Users bolt their tools to this part at the end of a 5 kg robot arm, often changing them. Its front must follow ISO 9409-1-50-4-M6: a 63 mm spigot, a 31.5 mm recess, four M6 threads on a 50 mm circle, and a 6 mm pin hole on the same circle, midway between two threads.

It is carried only by the hub of a force sensor, 17.9 mm behind the tool face. The hub has a 10 mm bore, six M4 x 14 screws on a 20 mm circle that reach 6.5 mm into this part, and a 3 mm dowel that reaches 4 mm in, at 12 mm radius, in line with the pin hole and midway between two of the screws. The fixed housing around it has a 63.6 mm bore and a floor 9.2 mm behind the tool face, with a 30.6 mm hole and a soft seal for a 30 mm neck. The wrist turns with up to 28 N m. Under overload this part should land on the floor. 3,000 a year.

The shape is a mushroom: a 63 mm head on a 30 mm neck, turned from one bar, so that front and back run true to each other.

The head is 9 mm thick, which leaves 0.2 mm to the housing's floor. In normal use nearly all force goes through the sensor; when the flange is tipped hard, its rim lands and spares it. Less a 1 mm countersink, the same 9 mm give the M6 threads 8 mm of length. They are used again and again, so I take 7075-T6, which is harder than common alloys, and anodise it. But they run right through the head: a tool's screw that reaches more than 9.2 mm in presses on the housing's floor, so that the sensor reads falsely or breaks. Blind holes would cost too much thread: a 1.5 mm floor and 2 mm for the tap's lead would leave 4.5 mm. So the threads stay open, and after anodising the tool face is laser-marked "MAX 8 mm DEEP" between two of them, opposite the pin hole. A screw that reaches 8 mm in from the tool face ends 1.2 mm short of the floor, and still has 7 mm of thread in use. The mark only warns: it can't stop a longer screw, and a fitted tool hides it. I therefore ask the writer of the arm's manual to give the same limit.

The recess is 6 mm deep and a little wider than the neck, so only 3 mm of metal joins head and neck. At 28 N m of tilt it sees 28,000 / (π x 15² x 3) = 13 MPa in shear. Behind the recess the six M4 holes are blind and 7.9 mm deep, with 4 mm of metal left, so nothing leaks through to the sensor.

A 10 mm pilot, 2 mm high, centres the flange in the hub, and the dowel keeps the pin hole at its angle. The pin hole is reamed 6.5 mm deep.

The part in FreeCAD (millimetres):

```python
"""Tool flange."""

from math import cos, radians, sin

import FreeCAD as App
import Part
from FreeCAD import Vector

FLANGE_OFFSET = 99.6
FIT = 0.01
LEAD = 0.5  # lead-in chamfer
EDGE = 0.3  # broken edge
PITCH = {2: 0.4, 3: 0.5, 4: 0.7, 5: 0.8, 6: 1, 8: 1.25}
SMALL_OUT = 48.7
TOOL_LENGTH = FLANGE_OFFSET - SMALL_OUT
FLANGE_R = 31.5
FLANGE_THICK = 9
FLANGE_RECESS, FLANGE_RECESS_DEEP, FLANGE_PIN, FLANGE_PIN_DEEP = 31.5, 6, 6, 6.5
FLANGE_BOLTS, FLANGE_SINK = (25, 4, 45, 6, 12), 8
SENSOR_NECK = 15
SENSOR_Z = -33
SENSOR_THICK = 7.5
SENSOR_HUB_SCREWS = (10, 6, 30, 4, 14)  # all in blind holes
SENSOR_HUB_PIN = (12, 1, 0, 3, 8)  # dowels clock the flexure and the flange
SENSOR_PILOT, SENSOR_PILOT_HIGH = 5, 2


def section(*corners):
    """Half section of a round piece through corners (r, z) or (r, z, chamfer)."""
    points = []
    for k, corner in enumerate(corners):
        point = Vector(corner[0], 0, corner[1])
        if len(corner) == 3:
            for r, z, *_ in (corners[k - 1], corners[(k + 1) % len(corners)]):
                points.append(point + (Vector(r, 0, z) - point).normalize() * corner[2])
        else:
            points.append(point)
    return Part.Face(Part.makePolygon(points + points[:1]))


def polar(r, angle, z=0):
    return Vector(r * cos(radians(angle)), r * sin(radians(angle)), z)


def circle_of(screws, z=0):
    r, count, first = screws[:3]
    return [polar(r, first + k * 360 / count, z) for k in range(count)]


def tapped_holes(screws, z, depth):
    return [Part.makeCylinder(screws[3] / 2, depth, p) for p in circle_of(screws, z)]


def dowel_holes(pins, z, depth):
    return tapped_holes(pins, z, depth)


def thread_depth(screws, grip):
    return screws[4] - grip + 2 * PITCH[screws[3]]


HUB_THREAD_DEPTH = thread_depth(SENSOR_HUB_SCREWS, SENSOR_THICK)
SENSOR_PIN_DEEP = SENSOR_HUB_PIN[4] / 2 + 1


def tool_flange_section():
    """z = 0 is the tool face."""
    back, neck = -FLANGE_THICK, -TOOL_LENGTH - SENSOR_Z
    return section((0, -FLANGE_RECESS_DEEP), (FLANGE_RECESS / 2, -FLANGE_RECESS_DEEP), (FLANGE_RECESS / 2, 0, 0.8), (FLANGE_R, 0, 0.8), (FLANGE_R, back, EDGE),
                   (SENSOR_NECK, back), (SENSOR_NECK, neck, LEAD), (SENSOR_PILOT - FIT, neck), (SENSOR_PILOT - FIT, neck - SENSOR_PILOT_HIGH, EDGE), (0, neck - SENSOR_PILOT_HIGH))


flange = Part.makeSolid(tool_flange_section().revolve(Vector(0, 0, 0), Vector(0, 0, 1), 360))

# right through, so the tool face is laser-marked "MAX 8 mm DEEP"
holes = tapped_holes(FLANGE_BOLTS, -FLANGE_THICK, FLANGE_THICK)
sink_deep = (FLANGE_SINK - FLANGE_BOLTS[3]) / 2  # 90 degree countersink
for p in circle_of(FLANGE_BOLTS, -sink_deep):
    holes.append(Part.makeCone(FLANGE_BOLTS[3] / 2, FLANGE_SINK / 2, sink_deep, p))

holes.append(Part.makeCylinder(FLANGE_PIN / 2, FLANGE_PIN_DEEP, Vector(FLANGE_BOLTS[0], 0, -FLANGE_PIN_DEEP)))
holes += tapped_holes(SENSOR_HUB_SCREWS, -TOOL_LENGTH - SENSOR_Z, HUB_THREAD_DEPTH)
holes += dowel_holes(SENSOR_HUB_PIN, -TOOL_LENGTH - SENSOR_Z, SENSOR_PIN_DEEP)

result = flange.cut(holes).removeSplitter()
Part.show(result)
```
